- Side wall of a tracked robot's hull. It carries two axle hubs, a track motor, a flipper gearbox and the track's guides. One shape serves both sides.
- Datum: y from midway between the axles, z from the floor.
- Fits inside a folded belly, to which it is joined watertight: ends at y ±372, floor at z 51, 28 mm 45° lower corners. The deck lies on top at z 200.
- Hubs at y ±285, z 94: 48 mm spigot, four M5 on a 32 mm radius.
- Gearbox inside at y +285: four M5, at (±32, −32) and (±36.5, +25) from the axle.
- Motor centred at y −202.8, z 94: three M6, at (−16, ±34) and (39, 0).
- Guide brackets outside: M6 pairs 20 mm apart, at y ±150, z 75.5 and y 75, z 112.5.
- Deck: M3 from above, at y ±65, ±132, ±200, ±268 and ±335.
- Load: 160 Nm from the gearbox when the robot lands on a flipper.
- 80 a year, outdoors.

Most of this wall's neighbours can only be screwed on from one side, so the plate itself has to hold threads. That sets the thickness. At 6 mm it gives an M6 screw a full diameter of thread, and leaves 1.5 mm each side of the M3 threads that run down into its top edge for the deck.

It must also weld to the belly without cracking, so I take 5052-H32 and laser cut it flat. The lower corners get a 4 mm radius to follow the belly's bends.

The gearbox screws sit about 45 mm from the axle, so 160 Nm puts roughly 160 / (4 × 0.045) = 890 N on each, which an M5 carries in shear even if the joint slips. These four holes are 5.5 mm clearance holes, so that the hub's spigot, not the screws, centres the gearbox. The two 48 mm bores are finished after welding, because the heat moves them.

CAD program (FreeCAD, mm):

```python
"""Hull side. The right side as seen from outside: the track drive at the rear, the flipper gearbox at the front.

The brief's y runs along X and its z along Y; Z points out of the hull, from the wall's inner face.
"""

import FreeCAD as App
import Part
from FreeCAD import Vector
from math import cos, pi, radians, sin, tan

HULL_Y = 375
FLOOR_Z, RIM_Z, CHIN = 48, 200, 30
SIDE_T = 6
BELLY_T = 3
DECK_SCREW_YS = [k * y for k in (-1, 1) for y in (65, 132, 200, 268, 335)]
AXLE_Y, AXLE_Z = 285, 94
WHEEL_R = 76
LUG_H = 3.5
HUB_SPIGOT = 48
HUB_SCREW_R = 32
CHAIN_CENTRES = 82.2
MOTOR_SPACERS = [(-16, 34), (-16, -34), (39, 0)]
RAIL_H = 24
RAIL_BRACKET_Y = 150
SHOE_Y = 75
BRACKET_SCREW = 10
BRACKET_SLOT = 30
FLIPPER_SET = dict(cover_screws=[(-32, -32), (32, -32), (36.5, 25), (-36.5, 25)])
PITCH = {2: 0.4, 2.5: 0.45, 3: 0.5, 4: 0.7, 5: 0.8, 6: 1, 8: 1.25, 10: 1.5}
CLEAR = {2: 2.4, 2.5: 2.9, 3: 3.4, 4: 4.5, 5: 5.5, 6: 6.6, 8: 9}


def polar(r, angle, about=(0, 0)):
    return about[0] + r * cos(radians(angle)), about[1] + r * sin(radians(angle))


def circle_of(r, count, start=0):
    return [polar(r, start + 360 * k / count) for k in range(count)]


def drill(spots, d, about=(0, 0)):
    """Cutters for holes through the wall."""
    return [Part.makeCylinder(d / 2, SIDE_T, Vector(about[0] + x, about[1] + y, 0)) for x, y in spots]


def tap(point, d, depth):
    """A blind thread down from the rim, with its drilled hole three pitches deeper."""
    core, floor = (d - PITCH[d]) / 2, depth + 3 * PITCH[d]
    down = Vector(0, -1, 0)
    thread = Part.makeCylinder(d / 2, depth, point, down)
    hole = Part.makeCylinder(core, floor - depth, point + down * depth, down)
    tip = Part.makeCone(core, 0, 0.6 * core, point + down * floor, down)
    return thread.fuse([hole, tip])


def hull_path(inset):
    y, z, chin = HULL_Y - inset, FLOOR_Z + inset, CHIN - inset * (1 - tan(pi / 8))
    return [(-y, RIM_Z), (-y, z + chin), (chin - y, z), (y - chin, z), (y, z + chin), (y, RIM_Z)]


RAIL_DROP = WHEEL_R - LUG_H - RAIL_H  # from the axles to the back of rail and shoe
BRACKETS = [(-RAIL_BRACKET_Y, -1), (RAIL_BRACKET_Y, -1), (SHOE_Y, 1)]

corners = [Vector(y, z, 0) for y, z in hull_path(BELLY_T)]
hull_side = Part.Face(Part.makePolygon(corners + corners[:1])).extrude(Vector(0, 0, SIDE_T))

# Round the upright edges below the rim
upright = [e for e in hull_side.Edges
           if abs(e.CenterOfMass.z - SIDE_T / 2) < 0.01 and e.CenterOfMass.y < RIM_Z - 1]
hull_side = hull_side.makeFillet(4, upright)

holes = []
for y in (-AXLE_Y, AXLE_Y):
    holes += drill([(y, AXLE_Z)], HUB_SPIGOT)
    holes += drill(circle_of(HUB_SCREW_R, 4, 45), 5, (y, AXLE_Z))
holes += drill(FLIPPER_SET["cover_screws"], CLEAR[5], (AXLE_Y, AXLE_Z))
holes += drill(MOTOR_SPACERS, 6, (CHAIN_CENTRES - AXLE_Y, AXLE_Z))
holes += drill([(y + k * BRACKET_SCREW, AXLE_Z + up * (RAIL_DROP - BRACKET_SLOT)) for y, up in BRACKETS for k in (-1, 1)], 6)
holes += [tap(Vector(y, RIM_Z, SIDE_T / 2), 3, 12) for y in DECK_SCREW_YS]

result = hull_side.cut(holes)
Part.show(result)
```
